- Carries the rating and approval text on top of a mains supply's steel case; at least 5,000 mm² of print area.
- Datum: the case's rear left corner, x right, y forward. The top is flat from x 3.7, past three small slots at the left edge, to the bend at x 71.7.
- Along y it is free from the rear bend at 1.8 to two rivet heads that begin at 124.8.
- The case slides into a bay with 1 mm above it, and the label must not catch.
- Must stay readable and stuck for the product's life on warm metal, up to about 70 °C.
- Quantity: 20,000 a year.

Polyester film, 0.1 thick and self-adhesive, stands the warmth and takes only a tenth of the 1 mm gap above the case. A steel-rule die cuts it from the printed roll.

It measures 64.9 × 94.5 and lies at x = 4.3 to 69.2 and y = 19.5 to 114. That is 0.6 clear of the slots on the left, 2.5 short of the bend on the right and over 10 behind the rivet heads, so hand placement has some room and no edge bridges a step.

The front left corner is notched 6.5 × 19.5. About 6,000 mm² remains for print.

All corners are rounded to 1 mm, because a sharp corner is where a label starts to lift when it slides along a bay.

CAD program (FreeCAD, mm):

```python
"""Label."""

import FreeCAD as App
import Part
from FreeCAD import Vector

LABEL_X, LABEL_Y, LABEL_NOTCH, LABEL_T = (4.3, 69.2), (19.5, 114), (6.5, 19.5), 0.1

outline = Part.makePolygon([
    Vector(LABEL_X[0], LABEL_Y[0], 0),
    Vector(LABEL_X[1], LABEL_Y[0], 0),
    Vector(LABEL_X[1], LABEL_Y[1], 0),
    Vector(LABEL_X[0] + LABEL_NOTCH[0], LABEL_Y[1], 0),
    Vector(LABEL_X[0] + LABEL_NOTCH[0], LABEL_Y[1] - LABEL_NOTCH[1], 0),
    Vector(LABEL_X[0], LABEL_Y[1] - LABEL_NOTCH[1], 0),
    Vector(LABEL_X[0], LABEL_Y[0], 0),
])
label = Part.Face(outline).extrude(Vector(0, 0, LABEL_T))

upright = [e for e in label.Edges if abs(e.tangentAt(e.FirstParameter).z) > 0.9]
result = label.makeFillet(1, upright)

Part.show(result)
```
